Under the right shoulder of a drone's plastic fuselage, a brace ties the overhanging shoulder to the belly's flank. Datum: seam height z = 0, x outward from the centreline, nose toward −y; mm.

- Fuselage underside, lowest line: z −88 at x 70, −60 at x 90, −31 at x 112, −20 at x 140, −17 from x 172 to 204.
- Meet the flank near z = −78 and the shoulder near x = 170, between y −44 and 0 there.
- Follow the curved skin closely enough for a 0.15 glue line.
- A raised landing leg's latch passes below, up to z = −87; stay above it.
- Rotor lift runs through a separate spar, so only air and handling loads arrive here.
- Outdoor use, painted surroundings.
- 150 a year.

Two faces must match a double-curved skin, and the loads are light. Laser-sintered PA12 gives those faces directly, without a mould for 150 pieces.

The section is a flat ledge, 4 mm thick, running out from the belly at z −80 to −76, then a strut of about the same thickness rising to the shoulder. Together with the skin they close a triangle, which is stiffer than a lone bracket of that thickness. The ledge's underside stays 7 mm above the raised leg's latch.

In plan the ledge is widest at the belly and narrows to about 44 mm where the strut meets the shoulder, so the glue joint is longest at the root. Its front edge is swept. The ends are cut by the fuselage's own surface, moved out by 0.15 mm along x and by as much within each cross-section. That leaves a glue line of 0.15 mm at the shoulder and about 0.21 mm at the sloping flank; a paste epoxy fills both, but the flank misses the 0.15 mm asked. For this cut the shift along x must come down to 0.08 mm, while the 0.15 mm within each cross-section stays. On the flank, which climbs about 1.5 in 1, that gives (0.08 × 1.5 + 0.15) / √(1 + 1.5²) ≈ 0.15 mm, and the nearly level shoulder keeps its 0.15 mm.

The model, in FreeCAD:

```python
"""Right brace. It is drawn on the left, where x runs outward, and mirrored at the end, so the finished piece lies at negative x."""

import math

import FreeCAD as App
import Part
from FreeCAD import Vector

BOND = 0.15  # glue line
SEAM_KNEE_Y, SEAM_DROOP = -60, 0.085  # the seam sinks toward the nose
TAIL_DRAFT = 0.05
HULL = [  # x, nose, tail, crest's y and z, keel's y and z, fullness of chin, brow, back and tail
    (0, -226, 243, -45, 30, 15, -101, 1.9, 2.1, 6, 6),
    (25, -215, 240, -45, 25, 15, -101, 1.85, 2.1, 6, 6),
    (50, -193, 224, -45, 18, 20, -99, 1.7, 2.3, 6, 5.5),
    (70, -174, 188, -40, 15, 20, -88, 1.6, 2.4, 5.5, 3.8),
    (90, -155, 126, -30, 15, 10, -60, 1.6, 2.4, 4, 2.6),
    (112, -134, 58, -25, 15, -10, -31, 1.8, 2.4, 3, 2.3),
    (140, -109, 18, -25, 15, -25, -20, 2.1, 2.6, 2.8, 2.4),
    (172, -81, 3, -27, 16, -28, -17, 2.4, 2.7, 2.8, 2.7),
    (204, -57, 0, -28, 17, -28, -17, 2.8, 2.9, 2.9, 2.8),
]
SHOULDER_X = HULL[-1][0]
HATCH = [(53, -116, 27), (78, -10, 260), (70, 125, 260), (48, 205, 36)]  # half the rim's outline: x, y, radius
SEAT_Z, SEAT_FALL = 29, 1.6  # the hatch's seat at y = 0, and its slope to the tail in degrees
HUMP_SKIRT, HUMP_NOSE_SKIRT = 44, 95  # widths over which the hump blends into the wings and the nose
COVER_MID_Y = 40
BRACE = [(50, -80), (123, -80), (184, -4), (179, -4), (121, -76), (50, -76)]  # ledge and strut under each shoulder: x, z
BRACE_Y0, BRACE_Y1, BRACE_SWEEP = -44, 30, 45


def both_sides(half):
    return half + [(-x, *rest) for x, *rest in half[::-1]]


def between(rows, at):
    """The row at a place, on curves through the given rows that never overshoot them."""
    k = min(max(sum(r[0] <= at for r in rows) - 1, 0), len(rows) - 2)
    rate = lambda i: [(v - u) / (rows[i + 1][0] - rows[i][0]) for u, v in zip(rows[i], rows[i + 1])]
    slope = lambda i: [2 * p * q / (p + q) if p * q > 0 else 0 for p, q in zip(rate(max(i - 1, 0)), rate(min(i, len(rows) - 2)))]
    h = rows[k + 1][0] - rows[k][0]
    t = (at - rows[k][0]) / h
    return [
        (1 + 2 * t) * (1 - t) ** 2 * a + t * (1 - t) ** 2 * h * p + t * t * (3 - 2 * t) * b + t * t * (t - 1) * h * q
        for a, b, p, q in zip(rows[k], rows[k + 1], slope(k), slope(k + 1))
    ]


def steps(start, end, count):
    return [start + (end - start) * k / count for k in range(count + 1)]


def oval(front, top, rear, bottom, fullness, count=6):
    """Points round a section from its lowest one, through four extremes. Fullness 2 makes a quarter an ellipse, 6 nearly square."""
    points = []
    for k, (side, pole, n) in enumerate(zip((front, front, rear, rear), (bottom, top, top, bottom), fullness)):
        arc = []
        for angle in steps(0, 90, count):
            u, v = math.cos(math.radians(angle)), math.sin(math.radians(angle))
            size = (abs(u) ** n + abs(v) ** n) ** (-1 / n)
            arc.append((pole[0] + (side[0] - pole[0]) * u * size, side[1] + (pole[1] - side[1]) * v * size))
        points += (arc if k % 2 else arc[::-1])[:-1]
    return points


def skin(ring, stations):
    """A smooth solid through the sections ring(station)."""
    wires = []
    for station in stations:
        points = ring(station)
        curve = Part.BSplineCurve()
        curve.interpolate(Points=points, PeriodicFlag=True, Parameters=[float(k) for k in range(len(points) + 1)])
        wires.append(Part.Wire([curve.toShape()]))
    return Part.makeLoft(wires, True, False, False, 8)


HULL_ROWS = [(-x, *rest) for x, *rest in HULL[:0:-1]] + HULL


def seam_height(y):
    return SEAM_DROOP * min(y - SEAM_KNEE_Y, 0)


def hatch(inset=0):
    """The rim's outline, drawn in by inset."""
    corners = both_sides(HATCH)
    arcs = []
    for before, (x, y, radius), after in zip(corners[-1:] + corners[:-1], corners, corners[1:] + corners[:1]):
        corner = Vector(x, y, 0)
        back = (Vector(before[0], before[1], 0) - corner).normalize()
        ahead = (Vector(after[0], after[1], 0) - corner).normalize()
        inward = (back + ahead).normalize()
        half = back.getAngle(ahead) / 2
        reach = radius / math.tan(half)
        centre = corner + inward * (radius / math.sin(half))
        ends_and_middle = (corner + back * reach, centre - inward * radius, corner + ahead * reach)
        arcs.append([centre + (p - centre) * ((radius - inset) / radius) for p in ends_and_middle])
    edges = []
    for arc, following in zip(arcs, arcs[1:] + arcs[:1]):
        edges.append(Part.Arc(*arc).toShape())
        edges.append(Part.LineSegment(arc[2], following[0]).toShape())
    return Part.Wire(edges)


HUMP_INSET = 22
HATCH_POINTS = [(p.x, p.y) for p in hatch(HUMP_INSET).discretize(Number=241)]


def hump(x, y):
    """1 under the hatch, falling smoothly to 0 on the wings and the nose."""
    gap, near = min((math.hypot(px - x, py - y), (px, py)) for px, py in HATCH_POINTS)
    if math.hypot(x, y - COVER_MID_Y) < math.hypot(near[0], near[1] - COVER_MID_Y):
        return 1
    skirt = HUMP_SKIRT + (HUMP_NOSE_SKIRT - HUMP_SKIRT) * (max(near[1] - y, 0) / gap) ** 2
    share = min(max(gap - HUMP_INSET + 7, 0) / skirt, 1)
    return 1 - share * share * (3 - 2 * share)


def hull_ring(x, wall=0, count=14):
    """With a wall: the section that lies so much further out, drawn in by as much all round."""
    beside = x + wall * math.tanh(x / 10)
    _, nose, tail, crest_y, crest, keel_y, keel, *fullness = between(HULL_ROWS, beside)
    points = []
    for k, (y, z) in enumerate(
        oval((nose + wall, seam_height(nose + wall)), (crest_y, crest - wall), (tail - wall, 0), (keel_y, keel + wall), fullness, count)
    ):
        if count < k < 3 * count:
            low = seam_height(nose + wall) if y < crest_y else 0
            z += (z - low) / (crest - wall - low) * (SEAT_Z + 5 - y * math.tan(math.radians(SEAT_FALL)) - crest) * hump(beside, y)
        if k >= 3 * count:
            y += TAIL_DRAFT * z * (y - keel_y) / (tail - keel_y)
        points.append(Vector(x, y, z))
    return points


def hull(wall=0):
    end = SHOULDER_X - max(wall, 0)
    return skin(lambda x: hull_ring(x, wall), steps(-end, end, 40))


def make_left_brace():
    profile = [Vector(x, -120, z) for x, z in BRACE]
    brace = Part.Face(Part.makePolygon(profile + profile[:1])).extrude(Vector(0, 240, 0))
    root, corner, top = (p[0] for p in BRACE[:3])
    plan = [
        Vector(x, y, -120)
        for x, y in [(root, BRACE_Y0 - BRACE_SWEEP), (corner - 3, BRACE_Y0), (top, BRACE_Y0), (top, -8), (corner, BRACE_Y1), (root, BRACE_Y1 + 20)]
    ]
    brace = brace.common(Part.Face(Part.makePolygon(plan + plan[:1])).extrude(Vector(0, 0, 240)))
    brace = brace.cut(hull(-BOND))
    return max(brace.Solids, key=lambda solid: solid.Volume)


result = make_left_brace().mirror(Vector(0, 0, 0), Vector(1, 0, 0))
Part.show(result)
```
